Where a table leg meets the cross member at the top of an end frame, the corner must not fold when the machine shakes sideways. This part stiffens that corner.

Requirements, measured from the uppermost leg bolt:
- It is clamped between the leg's flange and the cross member's web, both flat.
- M12 bolts through the leg: at 0, 52 and 327 mm down. The first two also pass through the cross member.
- One more M12 bolt through the cross member, 294.4 mm toward the table's middle, level with the first.
- Room: 28 mm outward to the leg's outer face, and 38 mm up to the cross member's bend.
- Worst moment at the corner: 667 N at the foot, 802 mm below, or 535 N m.
- Left and right corners, front and rear, 1,200 pieces a year in all.

Both neighbours are flat and face each other, so a flat plate does the job with no bend and no weld. It is laser-cut from 5 mm mild steel and powder-coated. A flat plate can be turned over, so one piece serves all four corners.

The leg bolts are 327 mm apart, and the moment puts 535 / 0.327 = 1.64 kN on them. In a 5 mm plate that is 1640 / (12 x 5) = 27 MPa of bearing pressure, well within the steel.

The outline is a triangle of 350 x 382 mm with 44 mm lands at its two tips. The lands leave 23.5 mm of metal beyond the end holes; a sharp tip would run out through the holes. The square corner lies 25.6 mm outside and 25 mm above the first bolt, inside the room given. Holes are 13 mm, and corners are rounded to 5 mm.

CAD program (CadQuery, mm):

```python
"""Gusset."""

import cadquery as cq

HEAVY = 5
CLEAR = {3: 3.4, 4: 4.5, 5: 5.5, 6: 6.6, 8: 9, 10: 11, 12: 13}
SIDE_X = 787.4
LEG_HOLE_IN = 28
MEMBER_L = 1570
UPPER_BOLT_Z = (802, 750)
GUSSET_TOP, GUSSET_W, GUSSET_H, GUSSET_LAND, GUSSET_BOLT_X, GUSSET_BOLT_Z = 827, 350, 382, 44, 465, 475
FRAME_BOLT_X = SIDE_X - LEG_HOLE_IN


def make_gusset():
    """The square corner is the origin."""
    holes = [(FRAME_BOLT_X, z) for z in (*UPPER_BOLT_Z, GUSSET_BOLT_Z)] + [(GUSSET_BOLT_X, UPPER_BOLT_Z[0])]
    return (
        cq.Workplane("XZ")
        .polyline([(0, 0), (-GUSSET_W, 0), (-GUSSET_W, -GUSSET_LAND), (-GUSSET_LAND, -GUSSET_H), (0, -GUSSET_H)])
        .close()
        .extrude(HEAVY / 2, both=True)
        .edges("|Y")
        .fillet(5)
        .faces("<Y")
        .workplane(origin=(0, 0, 0))
        .pushPoints([(x - MEMBER_L / 2, z - GUSSET_TOP) for x, z in holes])
        .hole(CLEAR[12])
    )


result = make_gusset()
```
